- Job: holds a steering link's ball joint clear of what lies on either side of it. One goes between ball and steering arm, one between ball and screw head. At one of the four joints the servo's lever, also a flat steel plate, takes the arm's place.
- An M8 screw passes through spacers and ball into a thread in the arm, and clamps them.
- Ball: 12 mm wide, with flat ends about 10.4 mm across.
- Its housing is 24 mm across and 9 mm thick, centred on the ball. It must be free to tilt 10° each way.
- The screw's head is 13 mm across; the arm is a flat steel plate.
- The joints hang under the robot, in road spray.
- Eight in each robot, so 80 a year.

A small ring that is clamped hard and stays wet is turned from stainless 303 bar, which cuts freely and needs no coating. The bore is 8.2 mm for the M8 screw.

The two ends have different work. One presses on arm or screw head, so it is 16 mm across, wider than the head. The other may touch only the ball, so it tapers to 10.6 mm over the last 2.5 mm. A plain 16 mm ring would meet the tilted housing at about 10°, just where it must still be free; with the taper it tilts to about 14°.

The height is 5 mm. That puts the arm 11 mm from the ball's centre, while the housing's rim, tilted by 10°, reaches only 6.5 mm.

The part in FreeCAD (millimetres):

```python
"""Link spacer."""

import FreeCAD as App
import Part
from FreeCAD import Vector

SPACER_H = 5


def make_link_spacer():
    body = Part.makeCylinder(8, SPACER_H - 2.5)
    taper = Part.makeCone(8, 5.3, 2.5, Vector(0, 0, SPACER_H - 2.5))
    bore = Part.makeCylinder(4.1, SPACER_H + 2, Vector(0, 0, -1))
    return body.fuse(taper).cut(bore).removeSplitter()


result = make_link_spacer()
Part.show(result)
```
